On the hinge of a heavy lid, something must keep each lifting arm at its distance from the bearing next to it.

The shaft is 49.98 mm in diameter. Measured along it from the machine's middle, the bearing's inner ring ends at 232.6 mm and the arm's inner face begins at 274.6 mm. The ring is 62.5 mm outside with a 0.6 mm chamfer; the arm's eye is 96 mm across. Ring, arm and shaft all turn together, through 70°, so nothing slides on your part. It must not touch the bearing's outer ring or seal, which begin outside the 62.5 mm.

For the worst load, take the lid's whole weight of 3 kN pushing sideways, as in a jolt during transport. The place is dry, indoors and out of the vacuum. There is one on each side, so 20 a year.

The distance from ring to arm is 274.6 − 232.6 = 42 mm, so the part is a sleeve of that length with square ends. I turn it from S355 tube, which leaves little to bore out.

The bore is 50.2 mm. It slides over the 49.98 mm shaft by hand, and the ends stay nearly central without a fit that could jam during assembly. The outside is 60 mm, smaller than the inner ring's 62.5, so the sleeve cannot rub on the seal or the outer ring.

Between those diameters lie 848 mm² of steel. The 3 kN side load gives 3000 / 848 = 3.5 MPa, so strength decides nothing here. The surface is blackened: this guards it from rust indoors and adds almost nothing to the length, unlike paint.

The part in CadQuery (millimetres):

```python
"""Hinge spacer. z runs outward along the shaft; z = 0 is the end on the bearing's inner ring, 232.6 mm from the machine's middle."""

import cadquery as cq

HINGE_D = 50
PILLOW_Y = 200
PILLOW_HUB = 32.6
ARM_Y = 300
ARM_T = 50.8

result = (
    cq.Workplane("XY")
    .circle(60 / 2)
    .circle((HINGE_D + 0.2) / 2)
    .extrude(ARM_Y - ARM_T / 2 - PILLOW_Y - PILLOW_HUB)
)
```
